A 24 V service line has to run forward beside a robot's forearm to a socket near the wrist, and needs something to lie along. The support is fixed to the elbow and does not roll with the forearm.

Use the forearm's roll axis as datum, with x forward. Your seat is the top of a 20 mm wide block, 150 mm above the axis and centred 69 mm to the left, from x 280 to 326. Screws come up through it at x 292 and 316, size M6. The line lies in a Ø26 conduit held by cable ties from x 330, and its socket ends at x 708.

The rolling forearm sweeps a radius of 154 mm. A tool plate passes 54 mm left of the axis. A 50 N push by hand at the tip must not close that gap. 400 a year.

Nothing here needs more than a straight, stiff bar, so I use 20 x 20 mm square 6061-T6, sawn to 448 mm. It runs from the back of the seat to 20 mm past the socket, which shields the socket's end.

The 20 mm width matches the seat. The bar's inner face stands 59 mm from the axis, 5 mm clear of the tool plate. Its nearest corner is √(59² + 150²) = 161 mm from the roll axis, outside the forearm's 154 mm sweep.

It overhangs the seat by 402 mm. A 50 N push bends it 50 × 402³ / (3 × 69,000 × 13,333) = 1.2 mm, so the gap stays open.

Two M6 threads in the underside, 14 mm deep, are the only machining. Ties go round the plain square section wherever the conduit needs them.

The model, in CadQuery:

```python
"""Guide bar. x is the brief's; y = 0 is the bar's centreline, 69 mm left of the roll axis, and z = 0 its underside, 150 mm above that axis."""

import math
import cadquery as cq

DRILL_POINT = 140
PITCH = {4: 0.7, 5: 0.8, 6: 1, 8: 1.25, 10: 1.5, 12: 1.75, 16: 2, 20: 2.5}
TAP_DRILL = {4: 3.3, 5: 4.2, 6: 5, 8: 6.8, 10: 8.5, 12: 10.2, 16: 14, 20: 17.5}


def tapped(size, depth):
    """A tapped hole with its drill point, running up from z = 0."""
    radius, drill_depth = TAP_DRILL[size] / 2, depth + 3 * PITCH[size]
    tip = drill_depth + radius / math.tan(math.radians(DRILL_POINT / 2))
    return (
        cq.Workplane("XZ")
        .polyline([(0, 0), (size / 2, 0), (size / 2, depth), (radius, depth), (radius, drill_depth), (0, tip)])
        .close()
        .revolve(360, (0, 0), (0, 1))
    )


BAR_SIDE, BAR_FROM, BAR_TO, BAR_SCREWS = 20, 280, 728, (292, 316)

result = (
    cq.Workplane("XY", origin=(BAR_FROM, 0, 0))
    .box(BAR_TO - BAR_FROM, BAR_SIDE, BAR_SIDE, centered=(False, True, False))
)
for x in BAR_SCREWS:
    result = result.cut(tapped(6, 14).translate((x, 0, 0)))
```
